This part seats a 6 mm carbon rod against a 7.0 mm plate of foam with thin metal skins, with the rod's axis 4.5 mm from the plate's face. The plate has two 5.4 mm holes, 4 mm to either side of the rod's axis, and a cable tie of 2.5 x 1 mm, rated 80 N, must hold the rod without rubbing the skins. A hard landing presses the rod into its seat with 113 N while the rod bends. Six are made a year for a small flying robot.

The tie has to pass through the plate, so I let the saddle line its holes. Two 5.2 mm pegs fit them, each hollowed by a 3 x 1.4 mm channel. They stand 1.2 mm proud of the far face, and the tie crosses over their ends clear of the skin. The same pegs locate the saddle and are bonded in.

The body is 9 mm along the rod and 13.4 mm across. Outside the pegs it has about 71 mm² on the plate, so 113 N gives 1.6 MPa on average. A bent rod bears on one end of the seat's middle 5 mm, 2.5 mm off centre, which raises this to about 3.5 MPa at the body's edge. The plate's PMI foam, of 200 kg/m³ there, bears about twice that. The seat is only 1.2 mm deep, which leaves the tie as the part that holds the rod. Its middle 5 mm fits the rod, and both ends flare by 0.3 mm, so a bending rod rocks and doesn't prise.

It is printed solid in ABS with the pegs upward. The channels run straight through, so plain pins would mould them, but no mould pays for six pieces a year.

The part in build123d (millimetres):

```python
"""Rod saddle. The origin lies on the rod's axis, which runs along x; the plate's near face is at z = 4.5, and the pegs point up. The tie runs up one peg, over their ends clear of the skin, and down the other."""

from math import acos, atan2, cos, hypot, pi, sin
from build123d import *

SKIN = 0.3
CORE = 6.4  # rigid PMI foam of 150 kg/m3, and of 200 where the hard landing's load comes in
PLATE = CORE + 2 * SKIN
ROD_D = 6
ROD_GAP = 1.5  # the rod stands off the plate, so that it can flex and other ties pass between them
LONG_DROP = ROD_GAP + ROD_D / 2
LEAD_IN = 0.3
SADDLE_LENGTH, SADDLE_LIP, SADDLE_WAIST, SADDLE_FLARE = 9, 1.8, 5, 0.3
CHANNEL_WIDTH, CHANNEL_DEPTH, CHANNEL_PITCH = 3, 1.4, 8  # the rods' ties run in closed channels, and touch no skin
SADDLE_WIDTH = 13.4
PEG_D = 5.2
PEG_PROUD = 1.2
PEG_BEND = 1
PEGS, PEG_TOP = [(0, side * CHANNEL_PITCH / 2) for side in (-1, 1)], LONG_DROP + PLATE + PEG_PROUD


def seat():
    """The rod's room in a saddle. It flares toward both ends, so that a bending rod rocks in it and doesn't prise."""
    r, end = ROD_D / 2, SADDLE_LENGTH / 2
    with BuildPart() as part:
        with BuildSketch(Plane.XZ):
            Polygon((end, 0), (-end, 0), (-end, -r - SADDLE_FLARE), (-SADDLE_WAIST / 2, -r), (SADDLE_WAIST / 2, -r), (end, -r - SADDLE_FLARE), align=None)
        revolve(axis=Axis.X)
    return part.part


def rod_loop(top, bend):
    """What a rod's tie is drawn round: the rod, the saddle's lips, and two bends at the top of its channel."""
    half = (CHANNEL_PITCH - CHANNEL_DEPTH) / 2
    return [(0, 0, ROD_D / 2), (half, SADDLE_LIP, 0), (half - bend, top - bend, bend), (bend - half, top - bend, bend), (-half, SADDLE_LIP, 0)]


PEG_LOOP = rod_loop(PEG_TOP, PEG_BEND)


def taut(round_things, grow):
    """The area within a band that is drawn taut round circles (y, z, radius), listed anticlockwise."""
    ways = [atan2(b[1] - a[1], b[0] - a[0]) - acos((a[2] - b[2]) / hypot(b[0] - a[0], b[1] - a[1])) for a, b in zip(round_things, round_things[1:] + round_things[:1])]
    on = lambda c, way: (c[0] + (c[2] + grow) * cos(way), c[1] + (c[2] + grow) * sin(way))
    edges = []
    for k, circle in enumerate(round_things):
        turn = (ways[k] - ways[k - 1]) % (2 * pi)
        if circle[2] + grow:
            edges.append(Edge.make_three_point_arc(on(circle, ways[k - 1]), on(circle, ways[k] - turn / 2), on(circle, ways[k])))
        edges.append(Edge.make_line(on(circle, ways[k]), on(round_things[(k + 1) % len(round_things)], ways[k])))
    return Plane.YZ * Face(Wire(edges))


def band(round_things, width, thick):
    with BuildPart() as part:
        extrude(taut(round_things, thick), amount=width / 2, both=True)
        extrude(taut(round_things, 0), amount=width, both=True, mode=Mode.SUBTRACT)
    return part.part


with BuildPart() as part:
    with BuildSketch(Plane.XY.offset(SADDLE_LIP)):
        RectangleRounded(SADDLE_LENGTH, SADDLE_WIDTH, 2)
    extrude(amount=LONG_DROP - SADDLE_LIP)
    with BuildSketch(Plane.XY.offset(LONG_DROP)):
        with Locations(PEGS):
            Circle(PEG_D / 2)
    extrude(amount=PLATE + PEG_PROUD)
    chamfer(part.edges().group_by(Axis.Z)[-1], LEAD_IN)
    add([seat(), band(PEG_LOOP, CHANNEL_WIDTH, CHANNEL_DEPTH)], mode=Mode.SUBTRACT)

result = part.part
```
